This box holds the cells of a drone's slide-out battery; 20,000 a year, -10 to 45 °C. It enters a blind tunnel 74 mm deep, 39.6 wide and 20.7 high at the mouth, narrowing by 0.52° on every side. The tunnel's upper corners grow from 2.8 mm radius in the first 9 mm to 7.2 from 16 mm on. Inside go two pouch cells of 34 x 66 x 8.1 mm, their long edges rounded to 3.4 mm radius, stacked and glued to each other and to the case, 70 g together. A PC-ABS tail cap closes the pack for good 0.2 mm behind the mouth; its inside is about 42 mm wide and arches to 29 mm above the tunnel's floor. From the cap a latch tongue runs 8 mm into the tunnel on each side, 9.5 to 16 mm above the floor, and swings in to 17.5 mm from the centre. A socket 14.4 mm wide, 24.8 to 28 mm above the floor, must be reached from the front. Landings reach 5 g.

The cells are soft pouches, so the case gives them a stiff box that opens to the rear. It is PC-ABS like the cap, so the two can be welded by ultrasound.

The outside follows the tunnel with 0.2 mm of play all round, including its taper and growing corners, and the leading edge is bevelled to find the mouth. The taper doubles as mould draft. With walls of about 0.95 mm the room inside is still about 36 x 17 mm at its narrow end, against 34 x 16.2 mm of cells. Its upper corners have 5.4 mm radius there, and the cells' rounded edges clear them by 0.15 mm with the stack at mid-height. The 70 g of cells push with only 3.4 N at 5 g.

At the open end a 1 mm flange fills the cap's inside from 3.9 mm above the tunnel's floor up, and its edge is the weld's face. A plain edge, 0.03 mm clear of the cap, would give the ultrasound nothing to melt, and the weld would not take. So the front half of the edge's thickness stands out by 0.3 mm, as a step that melts 0.27 mm deep into the cap's wall; the rear half keeps the 0.03 mm and guides the cap on. Melt that is pressed out in front must be trimmed off, for the mouth is only 0.2 mm away. An opening 15.2 mm wide in the flange leaves the socket free.

Each side has a notch to 17.3 mm from the centre, where the latch tongue can bend in. Its edges lean 3°, so the mould forms it without a slide. But it goes right through the wall, and the cells end 6.5 mm in from the mouth. A tongue that runs 8 mm in would bend in beside the soft pouches, 0.5 mm from them, and nothing would stop a hard pinch from driving it into one. So the notch reaches only 6.9 mm in, which is too short for that tongue. The cap's designer is asked to end the tongue 2 mm nearer the mouth, and the tunnel's designer to move the catch in its wall by as much; the tongue then stays 0.4 mm behind the cells.

The model, in build123d:

```python
"""Battery case. x runs across from the tunnel's middle, y toward the tail with the tunnel's mouth at y = 52, and z up with the tunnel's floor at z = 17."""

import math
from bisect import bisect
from functools import cache
from itertools import accumulate
from build123d import *

WALL = 1.0
FRAME_WALL = 1.2
PLAY = 0.3  # under the drone's front arms; the case's own play in the tunnel is 0.2
SIDES = (1, -1)
ARMS = {  # the drone's arms; only the front ones' level, the height of their underside, is used here
    "front": dict(way=-1, level=36, sweep=20.5, guard=36, fold=110, ramp=(18, 1.2), blades=54),
    "rear": dict(way=1, level=9, sweep=24, guard=29, fold=111, ramp=(15.5, 0.6), blades=57.5),
}
SEAM = ARMS["front"]["level"] - PLAY
TAIL = 52
SHELL_ROWS = [  # y, half width, top, fullness
    (-86, 27.6, 44.9, 7), (-77, 28.6, 46.8, 6), (-65, 30.2, 49.3, 4.8), (-52, 31.4, 51.6, 4.2), (-42, 31.4, 52.9, 4), (-33, 30.8, 53.6, 3.8),
    (-24, 28.7, 53.9, 3.6), (-14, 24.9, 53.8, 3.6), (-5, 22.6, 53.3, 3.7), (8, 22, 52.2, 3.8), (28, 22, 50, 3.8), (54, 22, 46.7, 3.8)]
FLOOR = 15.8  # underside of the tunnel's lower wall, which is FRAME_WALL thick
DECK = 38.9  # top of the tunnel's upper wall, which is as thick
TUNNEL, TUNNEL_END = 19.8, -22  # half width at its mouth, and its blind end
TUNNEL_R, HAUNCH_R, HAUNCH_Y = 2.8, 7.2, (36, 43)  # its corners; the upper ones grow ahead of the latches, to pass the wire ways
CATCH_Y, LATCH_Z = (45.4, 49), (26.5, 33)  # the catches in the tunnel's walls, once they are moved as asked to keep the tongues behind the cells, and the tongues' heights
BOARD = 0.8
MAIN_Z = 11
MOTOR_BOARD_Z = 41.2
PACK_FRONT, CAP_FRONT, CAP_BACK = TUNNEL_END + 0.5, TAIL + 0.2, 59.8
CAP_FOOT = MAIN_Z + BOARD + 5.1  # clear of a USB-C plug's overmould, 12.35 x 6.5
PLUG_Z = MOTOR_BOARD_Z + BOARD + 1.4
ALONG_Y = Plane((0, 0, 0), (1, 0, 0), (0, -1, 0))  # sketch (x, z), height -y


def tan(degrees):
    return math.tan(math.radians(degrees))


def outline(points, inset=0.0):
    """A polygon through (x, y) or (x, y, corner radius), its sides moved in by inset."""
    at = [Vector(p[0], p[1]) for p in points]
    hand = math.copysign(1, sum(a.cross(b).Z for a, b in zip(at, at[1:] + at[:1])))
    corners = []
    for k, p in enumerate(at):
        u, v = (p - at[k - 1]).normalized(), (at[(k + 1) % len(at)] - p).normalized()
        nu, nv = Vector(-u.Y, u.X) * hand, Vector(-v.Y, v.X) * hand
        mitre, convex = (nu + nv) / (1 + nu.dot(nv)), math.copysign(1, u.cross(v).Z * hand)
        p = p + mitre * inset
        if len(points[k]) < 3 or not points[k][2]:
            corners.append([p])
            continue
        r = max(points[k][2] - convex * inset, 0.1) * convex
        centre = p + mitre * r
        corners.append([centre - nu * r, centre - mitre.normalized() * r, centre - nv * r])
    return joined(corners)


def joined(corners):
    """The wire through corners: each a point, or the three points of an arc."""
    edges = []
    for a, b in zip(corners, corners[1:] + corners[:1]):
        if len(a) == 3:
            edges.append(Edge.make_three_point_arc(*a))
        if (a[-1] - b[0]).length > 1e-6:
            edges.append(Edge.make_line(a[-1], b[0]))
    return Wire(edges)


def stack(plan, levels, at=Plane.XY, draw=outline):
    """A ruled solid through a plan at (height, inset) levels."""
    return Solid.make_loft([draw(plan, inset).moved(at.location * Location((0, 0, z))) for z, inset in levels], ruled=True)


def prism(plan, z0, z1, draft=0.0, inset=0.0, at=Plane.XY, draw=outline):
    """A plan drawn from z0 to z1, narrowing that way by its draft."""
    if draft:
        return stack(plan, [(z0, inset), (z1, inset + abs(z1 - z0) * tan(draft))], at, draw)
    return Solid.extrude(Face(draw(plan, inset).moved(at.location * Location((0, 0, z0)))), at.z_dir * (z1 - z0))


def box(x0, x1, y0, y1, r=0.0):
    return [(x0, y0, r), (x1, y0, r), (x1, y1, r), (x0, y1, r)]


def both(shape):
    return [shape, shape.mirror(Plane.YZ)]


def blunted(room, axis, end, r=WALL / 2):
    """A room with the edges of its first (0) or last (-1) face along an axis rounded, so that it leaves no sharp inside corner."""
    return room.fillet(r, room.faces().sort_by(axis)[end].edges())


def eased(rows, x):
    """The row at x, on curves through the given rows that never overshoot them."""
    rates = [[(v - u) / (b[0] - a[0]) for u, v in zip(a, b)] for a, b in zip(rows, rows[1:])]
    slopes = [rates[0], *([2 * p * q / (p + q) if p * q > 0 else 0 for p, q in zip(a, b)] for a, b in zip(rates, rates[1:])), rates[-1]]
    k = min(max(bisect([r[0] for r in rows], x) - 1, 0), len(rows) - 2)
    h = rows[k + 1][0] - rows[k][0]
    t = (x - rows[k][0]) / h
    return [(1 + 2 * t) * (1 - t) ** 2 * a + t * (1 - t) ** 2 * h * p + t * t * (3 - 2 * t) * b + t * t * (t - 1) * h * q for a, b, p, q in zip(rows[k], rows[k + 1], slopes[k], slopes[k + 1])]


def steps(a, b, count):
    return [a + (b - a) * k / count for k in range(count + 1)]


def arch(y, half, foot, top, fullness):
    """The body's section at y: a superellipse from one side over the crown to the other, leaning in for draft."""
    high, lean = top - foot, (top - foot) * tan(1.5)
    fine = []
    for k, t in enumerate(steps(0, math.pi, 400)):
        rise = math.sin(t) ** (2 / fullness) if 0 < k < 400 else 0
        fine.append(Vector((half - lean * rise) * math.copysign(abs(math.cos(t)) ** (2 / fullness), math.cos(t)), y, foot + high * rise))
    run = [0, *accumulate(math.hypot((b.X - a.X) * 0.6, b.Z - a.Z) for a, b in zip(fine, fine[1:]))]
    spots = [(bisect(run, s) - 1, s) for s in steps(0, run[-1], 16)[1:-1]]
    points = [fine[0], *(fine[i] + (fine[i + 1] - fine[i]) * ((s - run[i]) / (run[i + 1] - run[i])) for i, s in spots), fine[-1]]
    ways = [Vector(-lean, 0, way * high).normalized() * (run[-1] / 16) for way in SIDES]
    return Edge.make_spline(points, ways, parameters=list(range(17)), scale=False)


def tunnel(inset=0.0, front=TUNNEL_END, back=TAIL + 1, lead=0.0):
    """The battery tunnel, which narrows toward its blind end; lead is a chamfer there."""
    low, high = FLOOR + FRAME_WALL, DECK - FRAME_WALL
    section = lambda r: [(-TUNNEL, low, TUNNEL_R), (TUNNEL, low, TUNNEL_R), (TUNNEL, high, r), (-TUNNEL, high, r)]
    rows = [(back, TUNNEL_R, 0), (HAUNCH_Y[1], TUNNEL_R, 0), (HAUNCH_Y[0], HAUNCH_R, 0), *([(front + lead, HAUNCH_R, 0)] if lead else []), (front, HAUNCH_R, lead)]
    return Solid.make_loft([outline(section(r), inset + more + (TAIL - y) * tan(0.52)).moved(ALONG_Y.offset(-y).location) for y, r, more in rows], ruled=True)


def cap_body(wall):
    """The tail, or the room a wall inside it."""
    _, half, top, fullness = eased(SHELL_ROWS, TAIL)
    sections = []
    for y, inset in ((CAP_FRONT - 3 - wall, -0.15), (CAP_FRONT + 2.6, 0.25), (CAP_BACK - 2.4 - wall * 0.3, 0.6), (CAP_BACK - 0.8 - wall * 0.8, 1.2), (CAP_BACK - wall, 2.3 - wall / 2)):
        w, low, r = half - inset - wall, CAP_FOOT + inset + wall, 4.5 - inset - wall
        curve = arch(y, w, SEAM, top - inset - wall, fullness)
        corner = lambda s: [Vector(s * w, y, low + r), Vector(s * (w - r + r * 0.7071), y, low + r - r * 0.7071), Vector(s * (w - r), y, low)]
        left, right = corner(1), corner(-1)
        sections.append(Wire([curve, Edge.make_line(curve @ 1, right[0]), Edge.make_three_point_arc(*right), Edge.make_line(right[2], left[2]), Edge.make_three_point_arc(*left[::-1]), Edge.make_line(left[0], curve @ 0)]))
    return Solid.make_loft(sections, ruled=True)


def latch_room():
    """The notch in the case that a tongue bends into; its edges lean for the mould's shut-off."""
    return prism(box(17.3, 25, LATCH_Z[0] - 0.8, LATCH_Z[1] + 0.8), 0.3 - CATCH_Y[0], -CAP_BACK, -3, at=ALONG_Y)


@cache
def make_battery_case():
    with BuildPart() as case:
        add(tunnel(0.2, PACK_FRONT, CAP_FRONT, 0.6))
        add(cap_body(WALL + 0.03) & prism(box(-30, 30, CAP_FRONT, CAP_FRONT + WALL), CAP_FOOT + 4, 60))
        add(cap_body(WALL - 0.27) & prism(box(-30, 30, CAP_FRONT, CAP_FRONT + WALL / 2), CAP_FOOT + 4, 60))  # the weld's step, which melts into the cap's wall
        add([blunted(tunnel(1.15, PACK_FRONT + WALL, CAP_BACK), Axis.Y, 0), *both(latch_room()), prism(box(-7.6, 7.6, PLUG_Z - 1.7, 50), -CAP_FRONT + 0.1, -CAP_BACK, at=ALONG_Y)], mode=Mode.SUBTRACT)
    return case.part


result = make_battery_case()
```
